At the top of an actuator, its rod meets a universal joint. You design the rod's fork. Datum: the joint's centre.

The rod's end is 28.5 mm away, threaded M16 x 1, 20 mm deep, with a 5 mm jam nut against it. The fork must be set at any angle about the rod before jamming.

The fork holds two closed needle cups on one cross axis, 12 mm outside and 8 long, outer ends 32.4 mm apart. Their seats must be 11.980 to 11.991 mm. Between them turns a block 15.96 mm wide, with a 1 mm thrust washer each side, 12.1 mm bore, to be kept centred.

The mating fork has its ears on the other axis, 32.4 mm over their ends and 8 mm in radius. Its ears stand on stems 10 mm wide. It leans up to 85° either way about our axis, and also tilts about its own: up to 30° either way at any lean, and up to 36° within 75° of lean.

The rod pushes and pulls with 2,400 N. Yearly: 360.

The mating fork sets the shape. As it leans, its ears' corners sweep a radius of √(16.2² + 8²) = 18.1 mm, so I put the throat at 19 mm. The 18 mm gap takes the block and both washers with 0.04 mm of play. My own ears stand on stems only 10 mm wide, to leave room for the tilt.

Each ear is 7.2 mm thick. A cup flush with the outside therefore stands 0.8 mm out inside, and that rim centres the washer.

The bridge is thin, so I use 42CrMo4. At the stud's edge it is about 4.5 mm deep and 14 wide: 1,200 N × 5.3 mm / (14 × 4.5² / 6) = 135 MPa, well within this steel.

The fork is milled and reamed from flat bar. Then the M16 x 1 stud is turned, 23 mm long with a run-out groove, so the fork can be screwed to any angle and jammed.

The part in FreeCAD (millimetres):

```python
"""Rod yoke."""

import FreeCAD as App
import Part
from FreeCAD import Vector
import math

LEAD_IN = 0.5
RELIEF = 1.5  # width of the stud's run-out groove
RELIEF_DEPTH = 0.7
ROD_THREAD = 16
EAR_D = 16
STEM_W = 10  # the ears stand on slim stems
STEM_R = 6.5
FORK_GAP = 18
FORK_SPAN = 32.4  # the cups lie flush outside, and stand out inside to centre the thrust washers
FORK_R = 5.5
ROD_THROAT = 19
ROD_STEM = 14.5  # from the cross to where the stems widen
ROD_YOKE_W = 17
ROD_YOKE_H = 22
STUD_L = 23
CUP_SEAT = 11.98  # H6 on this size is the cup's 12 N6


def half_section(points):
    """Half of a turned section, from points (radius, z)."""
    corners = [Vector(r, 0, z) for r, z in points]
    return Part.Face(Part.makePolygon(corners + corners[:1]))


def recess(diameter, depth, position, direction, lead_in=LEAD_IN):
    """A round seat with its lead-in."""
    seat = Part.makeCylinder(diameter / 2, depth, position, direction)
    cone = Part.makeCone(diameter / 2 + lead_in, diameter / 2, lead_in, position, direction)
    return seat.fuse(cone)


def fork_gap(throat):
    """The room between two ears, from the throat on past their round ends."""
    height = throat + EAR_D
    gap = Part.makeBox(FORK_GAP, 2 * EAR_D, height, Vector(-FORK_GAP / 2, -EAR_D, -EAR_D))
    corners = [e for e in gap.Edges if e.BoundBox.YLength > EAR_D]
    return gap.makeFillet(FORK_R, corners)


def stem_arc(start, end, centre):
    """The short arc of a stem's blend, between two points around its centre."""
    middle = centre + ((start + end) * 0.5 - centre).normalize() * STEM_R
    return Part.Arc(start, middle, end).toShape()


def yoke_outline(stem_end, width, length):
    """A yoke from the side: a round ear on a slim stem, which widens toward the shank."""
    ear, stem, wide = EAR_D / 2, STEM_W / 2, width / 2
    stem_start = math.sqrt((ear + STEM_R) ** 2 - (stem + STEM_R) ** 2)
    blend = Vector(0, stem + STEM_R, stem_start).normalize() * ear
    flare_end = stem_end + math.sqrt(STEM_R**2 - (stem + STEM_R - wide) ** 2)
    sides = []
    for hand in (-1, 1):
        ear_end = Vector(0, hand * blend.y, blend.z)
        stem_low = Vector(0, hand * stem, stem_start)
        stem_high = Vector(0, hand * stem, stem_end)
        flare = Vector(0, hand * wide, flare_end)
        centre_y = hand * (stem + STEM_R)
        sides.append([
            stem_arc(ear_end, stem_low, Vector(0, centre_y, stem_start)),
            Part.makeLine(stem_low, stem_high),
            stem_arc(stem_high, flare, Vector(0, centre_y, stem_end)),
            Part.makeLine(flare, Vector(0, hand * wide, length)),
        ])
    left, right = sides
    round_end = Part.Arc(Vector(0, -blend.y, blend.z), Vector(0, 0, -ear), blend).toShape()
    top = Part.makeLine(Vector(0, wide, length), Vector(0, -wide, length))
    return Part.Face(Part.Wire([round_end] + right + [top] + left[::-1]))


def fork(side, throat, shank):
    """A yoke: two ears for needle cups on the x axis, and a turned shank along +z."""
    side.translate(Vector(-FORK_SPAN / 2, 0, 0))
    yoke = side.extrude(Vector(FORK_SPAN, 0, 0))
    yoke = yoke.cut(fork_gap(throat))
    for hand in (1, -1):
        position = Vector(hand * FORK_SPAN / 2, 0, 0)
        yoke = yoke.cut(recess(CUP_SEAT, FORK_SPAN / 2, position, Vector(-hand, 0, 0)))
    turned = half_section(shank).revolve(Vector(0, 0, 0), Vector(0, 0, 1), 360)
    return yoke.fuse(turned).removeSplitter()


r, start, end = ROD_THREAD / 2, ROD_YOKE_H + RELIEF, ROD_YOKE_H + STUD_L
root = r - RELIEF_DEPTH

result = fork(
    yoke_outline(ROD_STEM, ROD_YOKE_W, ROD_YOKE_H),
    ROD_THROAT,
    [(0, ROD_YOKE_H), (root, ROD_YOKE_H), (root, start), (r, start), (r, end - RELIEF_DEPTH), (root, end), (0, end)],
)
Part.show(result)
```
